We need a plain cross member for the frame of a small drilling carrier on wheels, used twice in each machine: 24 a year.

It joins two parallel side rails, 40 mm square with 3 mm walls, whose inner faces are 420 mm apart. One goes between the lower rails, the other between the upper ones, in both cases level with the rails above and below.

The lower one also carries a 40 mm square post of the oil tank's shelf, centred 60 mm from one end. With the tank full and the machine bouncing, this post presses down with 700 N. One foot of a 4 kg cooler stands on the same tube. The upper one only holds its rails apart. Everything is welded and painted, and stays outdoors.

Two flat faces, 420 mm apart, and a level top and bottom lead to a length of the rails' own tube: 40 x 40 x 3 mm, cut square. The shelf's post is also 40 mm wide, so it stands on the full width of the tube with its walls in line.

The load is small. 700 N at 60 mm from one end gives 700 x 60 x 360 / 420 = 36 N m. On a modulus of about 4,900 mm³, rounded corners allowed for, that is 7 MPa, so mild steel S235 is enough and a stronger grade would bring nothing.

There are no holes: the post and a pad for the cooler's foot are welded on. That lets one piece serve both places, either way up.

The part in build123d (millimetres):

```python
"""Cross tube. It is drawn standing, with one end on z = 0; in the frame it lies level, across the machine."""

import math
from collections import namedtuple
from build123d import *

Z = Vector(0, 0, 1)
Sawn = namedtuple("Sawn", "section length start end holes", defaults=((0, 0), (0, 0), ()))


def sin(degrees):
    return math.sin(math.radians(degrees))


def cos(degrees):
    return math.cos(math.radians(degrees))


def box_tube(w, h, wall):
    return {"type": "box", "w": w, "h": h, "wall": wall, "r": wall + 1}


SIDE_Y = 250
RAIL = 40
INNER_Y = SIDE_Y - RAIL
RAIL_TUBE = box_tube(RAIL, RAIL, 3)


def at(origin, z=Z, x=None):
    """The place whose own z, and x, point these ways."""
    return Plane(origin, x_dir=x, z_dir=z).location


def rod(start, end, d, mode=Mode.ADD):
    run = Vector(end) - Vector(start)
    with Locations(at(start, run)):
        Cylinder(d / 2, run.length, align=(Align.CENTER, Align.CENTER, Align.MIN), mode=mode)


def tap_drill(d, pitch):
    """The stock drill for a thread."""
    return round(d - pitch, 1) if d - pitch <= 13 else math.ceil(2 * (d - pitch)) / 2


def drill(holes):
    for hole in holes:
        start, way = Vector(hole.at), Vector(hole.along)
        rod(start, start + way * hole.depth, hole.d, Mode.SUBTRACT)
        if hole.blind:
            core = tap_drill(hole.d, hole.pitch) if hole.pitch else hole.d
            floor = start + way * (hole.depth + 3 * hole.pitch)
            rod(start, floor, core, Mode.SUBTRACT)
            add(Solid.make_cone(core / 2, 0, 0.3 * core, Plane(floor, z_dir=way)), mode=Mode.SUBTRACT)


def section_of(stock):
    with BuildSketch() as section:
        if stock["type"] in ("round", "tube"):
            Circle(stock["d"] / 2)
            if "wall" in stock:
                Circle(stock["d"] / 2 - stock["wall"], mode=Mode.SUBTRACT)
        elif stock["type"] == "rect":
            Rectangle(stock["w"], stock["h"])
        else:
            RectangleRounded(stock["w"], stock["h"], stock["r"])
            RectangleRounded(stock["w"] - 2 * stock["wall"], stock["h"] - 2 * stock["wall"], stock["r"] - stock["wall"], mode=Mode.SUBTRACT)
    return section.sketch


CROSS_TUBE = Sawn(RAIL_TUBE, 2 * INNER_Y)
cut = CROSS_TUBE
flat = None

spare = 100
with BuildPart() as piece:
    extrude(Pos(0, 0, -spare) * section_of(cut.section), amount=cut.length + 2 * spare)
    for z, (mitre, bevel), keep in ((0, cut.start, Keep.TOP), (cut.length, cut.end, Keep.BOTTOM)):
        split(bisect_by=Plane((0, 0, z), z_dir=(-sin(mitre) / cos(mitre), -sin(bevel) / cos(bevel), 1)), keep=keep)
    drill(cut.holes)
    if flat:
        split(bisect_by=Plane.YZ.offset(flat), keep=Keep.BOTTOM)

result = piece.part
```
